We need the fixed toothed piece that a table saw's handwheel climbs along to tilt the blade unit through 45 degrees. Take radii from the tilt axis and angles from plumb, positive to the right seen from the front. A steel pinion, module 2 with 22 teeth and 20 degree flanks, has its centre at radius 209 mm and travels from −10.5 to +34.5 degrees. When engaged it lies 1 to 9 mm in front of the saw's flat front panel. The panel has three 5.5 mm holes at radius 173.5 mm, at −17, 11.5 and 40 degrees, and a steel plate on it reaches out to radius 155 mm. A hand pushes with up to 50 N on a 62 mm crank, which makes about 140 N at the pitch line. Sawdust is everywhere. 15,000 a year.

A centre distance of 209 mm less the pinion's 22 mm leaves a pitch radius of 187 mm, so the teeth are those of a 187-tooth wheel, cut from its outer edge. There are 34 gaps, which run about 9 degrees past the pinion's travel at either end.

Moulded PA6-GF30 is strong enough and runs dry against steel. The teeth are 8 mm wide and the pinion covers 7 mm of them: 140 N / (7 × 2 × 0.45) gives about 22 MPa at the root.

The inner edge at 161 mm clears the steel plate by 6 mm. A solid sector would sink and warp in the mould, so the back is hollowed to a 3 mm front web, with a 2.5 mm band left under the tooth roots. Three 14 mm bosses carry the screws to the panel, and their heads sit in 4 mm deep recesses. The piece parts at its flat back, and the hollow has 1 degree of draft.

CAD program (CadQuery, mm):

```python
"""Rack. The tilt axis runs along y through x = 0, z = 335. The panel's face is y = 0, and the saw's front is toward -y."""

import cadquery as cq
from math import acos, asin, atan2, cos, degrees, radians, sin, tan

TOP = 335
AXIS_Z = TOP
RACK_IN, RACK_R, RACK_SCREWS, RACK_SEAT, GEAR_W = 161, 173.5, (-17, 11.5, 40), 4, 8
MODULE = 2
RACK_TEETH = 187
CRANK_X, CRANK_Z = -38, 129.5  # 209 from the axis, as rack and pinion need
CRANK_A = degrees(atan2(CRANK_X, AXIS_Z - CRANK_Z))


def hung(r, angle):
    """(x, z) of a point that hangs r from the tilt axis."""
    return r * sin(radians(angle)), AXIS_Z - r * cos(radians(angle))


def poly(points, start, end, draft=0):
    """A polygon in x and z, extruded from y = start down to end. It narrows by the draft."""
    return cq.Workplane("XZ", origin=(0, start, 0)).polyline(points).close().extrude(start - end, taper=draft)


def disc(d, at, start, end, draft=0):
    """A round prism along y. It narrows by the draft from start to end."""
    x, z = at
    r = d / 2 - abs(end - start) * tan(radians(draft))
    return (
        cq.Workplane("ZY", origin=(x, 0, z))
        .polyline([(0, start), (-d / 2, start), (-r, end), (0, end)])
        .close()
        .revolve(360, (0, 0, 0), (0, 1, 0))
    )


def sector(r0, r1, a0, a1, start, end, draft=0, r=0):
    """A ring sector about the tilt axis, from y = start down to end, with corners of radius r."""
    inset = (start - end) * tan(radians(draft))
    ring = (
        cq.Workplane("XY", origin=(0, 0, AXIS_Z))
        .polyline([(r0, start), (r1, start), (r1 - inset, end), (r0 + inset, end)])
        .close()
        .revolve(360, (0, 0, 0), (0, 1, 0))
    )
    body = ring.intersect(poly([hung(0, a0), hung(2 * r1, a0), hung(2 * r1, a1)], start, end, draft))
    if r:
        for a, way in ((a0, 1), (a1, -1)):
            for radius, out in ((r0 + r, -1), (r1 - r, 1)):
                # centre of the corner's arc, and the directions to its two ends
                angle = a + way * degrees(asin(r / radius))
                x, z = hung(radius, angle)
                ux, uz = 2 * r * out * sin(radians(angle)), -2 * r * out * cos(radians(angle))
                vx, vz = -2 * r * way * cos(radians(a)), -2 * r * way * sin(radians(a))
                corner = poly([(x, z), (x + ux, z + uz), (x + ux + vx, z + uz + vz), (x + vx, z + vz)], start, end)
                body = body.cut(corner).union(corner.intersect(disc(2 * r, (x, z), start, end, draft)))
    return body


def flank(teeth):
    """(radius, half angle) at root, pitch circle and tip of an involute tooth of 20 degrees, with backlash."""
    pitch = MODULE * teeth / 2
    base = pitch * cos(radians(20))
    involute = lambda r: degrees(tan(a := acos(min(1, base / r))) - a)
    return [(r, 84 / teeth + involute(pitch) - involute(r)) for r in (pitch - 1.25 * MODULE, pitch, pitch + MODULE)]


side = flank(RACK_TEETH)
gaps = cq.Workplane("XZ")
for k in range(-5, 29):
    gaps = gaps.polyline(
        [hung(r, CRANK_A + 360 / RACK_TEETH * (k + way / 2) - way * a) for way in (-1, 1) for r, a in side[::2 * way]]
    ).close()
gaps = gaps.extrude(GEAR_W)

rack = (
    sector(RACK_IN, side[2][0] - 0.1, -21.5, 44.5, 0, -GEAR_W)
    .union(sector(RACK_IN + 0.5, RACK_IN + 3.5, -21, 44, -GEAR_W, -GEAR_W - 1.5, 10))
    .cut(gaps)
    .cut(sector(RACK_IN + 3, 182, -20.5, 43.5, 0, 3 - GEAR_W, 1, r=1))
)
for a in RACK_SCREWS:
    at = hung(RACK_R, a)
    rack = (
        rack.union(disc(14, at, 3 - GEAR_W, 0, 1))
        .cut(disc(10.5, at, -GEAR_W, -RACK_SEAT, 1))
        .cut(disc(5.5, at, 0, -GEAR_W))
    )

result = rack
```
